Design the plate that carries the feet of the gear pins in a miniature servo.
- Datum: body centre, z from the servo's underside. The plate lies in a pocket of 21.2 x 10.9 mm, floor z = 14, and a cap, 9.4 wide inside, presses on its rim at z = 15.2. Screws of 1.2 mm pass at (±9.6, ±4.6).
- x = -5.5: output shaft, 3.9 across, in a bearing 9 across whose top is z = 14.4. Only its outer ring may be touched.
- x = 0.65: a flanged bush, 2.4 across (flange 3), top at z = 15.28, 93 N sideways. A wheel 7.83 across turns on it at z = 15.3 to 15.9.
- x = 5.5: motor nose, 3.5 x 0.5. Its pinion, 2.95 across, drives that wheel and ends at z = 16.15.
- x = 6.1: a 0.88 pin starting at z = 16.8, above the pinion. A hollow gear, 5.1 inside, turns round its foot, with its ceiling at z = 18.35.
- A tab on the output (2 wide, radius 4.2, roots rounded out to 2.63 from the axis, z = 15.4 to 17, towards -x at neutral) must stop at 90 degrees each way under 0.69 N m. Above it, from z = 17, turns the output's wheel, 9.87 across.
- Greased; 50,000 a year.

The second pin stands almost over the motor's pinion, so it cannot reach the plate. A post, 4.8 across, carries it instead. The post is hollow below, 3.2 across, to house the pinion, and 0.5 of roof separates pinion and pin. A round cut about x = 0.65 clears the wheel by 0.12 and opens a window where it meets the pinion.

Such a shape suits injection moulding, and glass-filled nylon keeps the 1.2 plate stiff.

- Shallow pockets underneath fit over the bearing's outer ring and the motor's nose, with 0.02 or less a side, so both line up with the pins. The 5 mm shaft hole clears the bearing's inner ring.
- Two lugs rise to z = 16.85, with faces 1 mm past the output axis. The 2 mm tab meets them flat at 90 degrees.
- A stall on a lug gives about 100 MPa, acceptable for a fault only.
- The gate sits in a 0.5 deep edge notch, so its stub stays clear of the pocket wall.

The part in build123d (millimetres):

```python
"""Gear deck."""

import math
from build123d import *

CASE_L = 23
CASE_W = 13
EDGE_R = 0.3
ROOM_W = 9.4
OUT_X = -5.5  # output axis
SCREW_X, SCREW_Y = 9.6, 4.6
SCREW_NOTCH_R = 0.8
RECESS_L = 21.2
RECESS_W = 10.9
FIT, PILOT_FIT = 0.05, 0.02  # play a side in the pocket, and on the motor's nose; the bearing's ring gets half the latter
BUSH_PRESS = 0.02
MODULE = 0.3
STAGE_1 = (7, 26, 4.85, 0.08, 0.05)
STAGE_3, STAGE_4 = (7, 30, 5.45, 0.08, 0.05), (9, 32, 6.15, 0.05, 0)
PRESSURE_ANGLE = 20
SHIFT = 0.55


def centres(stage):
    return stage[2]


def wheel_shift(stage):
    """A wheel is shifted in until it meshes at the stage's centres."""
    teeth, alpha = stage[0] + stage[1], math.radians(PRESSURE_ANGLE)
    working = math.acos(MODULE * teeth * math.cos(alpha) / (2 * centres(stage)))
    return round(teeth * (math.tan(working) - working - math.tan(alpha) + alpha) / (2 * math.tan(alpha)) - SHIFT, 2)


def wheel_d(stage):
    return MODULE * (stage[1] + 2 + 2 * wheel_shift(stage)) - stage[4]


MID_X = OUT_X + centres(STAGE_4)  # pin of the first and third compound gears
FAR_X = MID_X + centres(STAGE_3)  # pin of the second, above the motor
MOTOR_X = MID_X + centres(STAGE_1)
GEAR_GAP = 0.12  # room round the tooth tips
FAR_BORE = 0.9
GEAR_PLAY = 0.02
FAR_PIN_D = FAR_BORE - GEAR_PLAY
DECK_BUSH_D = 2.4
DECK_BUSH_L = 1.28
FLANGE_D, FLANGE_T = 3, 0.2  # the deck bush seats on a flange, and the first gear runs on it
PRESS = 0.01  # the far pin is pressed into its post
STOP_W = 2
LOWER_BEARING, LOWER_BEARING_Z = (3, 9, 2.5), 11.9
LOWER_BEARING_TOP = LOWER_BEARING_Z + LOWER_BEARING[2]
DECK_Z, DECK_TOP, HUB_HOLE_D = 14, 15.2, 5
POST_D, POST_TOP, PINION_ROOM_D, PINION_ROOM_TOP, FAR_PIN_Z = 4.8, 18.3, 3.2, 16.3, 16.8
LUG_Y, LUG_L, LUG_TOP = 2.65, 3.5, 16.85
GATE_NOTCH_L, GATE_NOTCH_W = 2.4, 0.5  # the gate's stub stays in a notch, clear of the case wall
MOTOR_NOSE_D = 3.5
MOTOR_NOSE_H = 0.5
UP = (Align.CENTER, Align.CENTER, Align.MIN)
DOWN = (Align.CENTER, Align.CENTER, Align.MAX)


def level(z):
    return Plane.XY.offset(z)


def corner_posts(radius):
    """Each corner of the case, out to so far round its screw."""
    with BuildSketch() as posts:
        with GridLocations(CASE_L, CASE_W, 2, 2):
            RectangleRounded(2 * (CASE_L / 2 - SCREW_X + radius), 2 * (CASE_W / 2 - SCREW_Y + radius), radius)
    return posts.sketch


seat_r = (LOWER_BEARING[1] + PILOT_FIT) / 2
with BuildPart() as deck:
    with BuildSketch(level(DECK_Z)):
        Rectangle(RECESS_L - 2 * FIT, RECESS_W - 2 * FIT)
        add(corner_posts(SCREW_NOTCH_R), mode=Mode.SUBTRACT)  # the case screws pass the corners
        with Locations((MID_X, FIT - RECESS_W / 2)):
            RectangleRounded(GATE_NOTCH_L, 2 * GATE_NOTCH_W, EDGE_R, mode=Mode.SUBTRACT)
    extrude(amount=DECK_TOP - DECK_Z)
    with BuildSketch(level(DECK_TOP)):  # the output's tab meets these two lugs
        with Locations((OUT_X + STOP_W / 2 + LUG_L / 2, 0)):
            Rectangle(LUG_L, ROOM_W - 4 * FIT)
            Rectangle(LUG_L, 2 * LUG_Y, mode=Mode.SUBTRACT)
    extrude(amount=LUG_TOP - DECK_TOP)
    with Locations((FAR_X, 0, DECK_TOP)):  # post over the motor pinion
        Cylinder(POST_D / 2, POST_TOP - DECK_TOP, align=UP)
    with Locations((MID_X, 0, DECK_TOP)):  # the first wheel reaches the pinion through a window in the post
        Cylinder(wheel_d(STAGE_1) / 2 + GEAR_GAP, POST_TOP - DECK_TOP, align=UP, mode=Mode.SUBTRACT)
    with Locations((MID_X, 0, DECK_Z + DECK_BUSH_L)):
        CounterBoreHole((DECK_BUSH_D - BUSH_PRESS) / 2, FLANGE_D / 2 + FIT, FLANGE_T, DECK_BUSH_L)
    with Locations(Location((OUT_X, 0, DECK_Z), (180, 0, 0))):  # it sits on the lower bearing's outer ring
        CounterBoreHole(HUB_HOLE_D / 2, seat_r, LOWER_BEARING_TOP - DECK_Z, DECK_TOP - DECK_Z)
        Cone(seat_r, seat_r + FIT, 2 * FIT, align=DOWN, mode=Mode.SUBTRACT)
    with Locations((MOTOR_X, 0, DECK_Z)):  # and on the motor's nose
        Cylinder(MOTOR_NOSE_D / 2 + PILOT_FIT, MOTOR_NOSE_H + FIT, align=UP, mode=Mode.SUBTRACT)
        Cylinder(PINION_ROOM_D / 2, PINION_ROOM_TOP - DECK_Z, align=UP, mode=Mode.SUBTRACT)
    with Locations((FAR_X, 0, POST_TOP)):
        CounterSinkHole((FAR_PIN_D - PRESS) / 2, FAR_PIN_D / 2 + FIT, POST_TOP - FAR_PIN_Z, 40)

result = deck.part
```
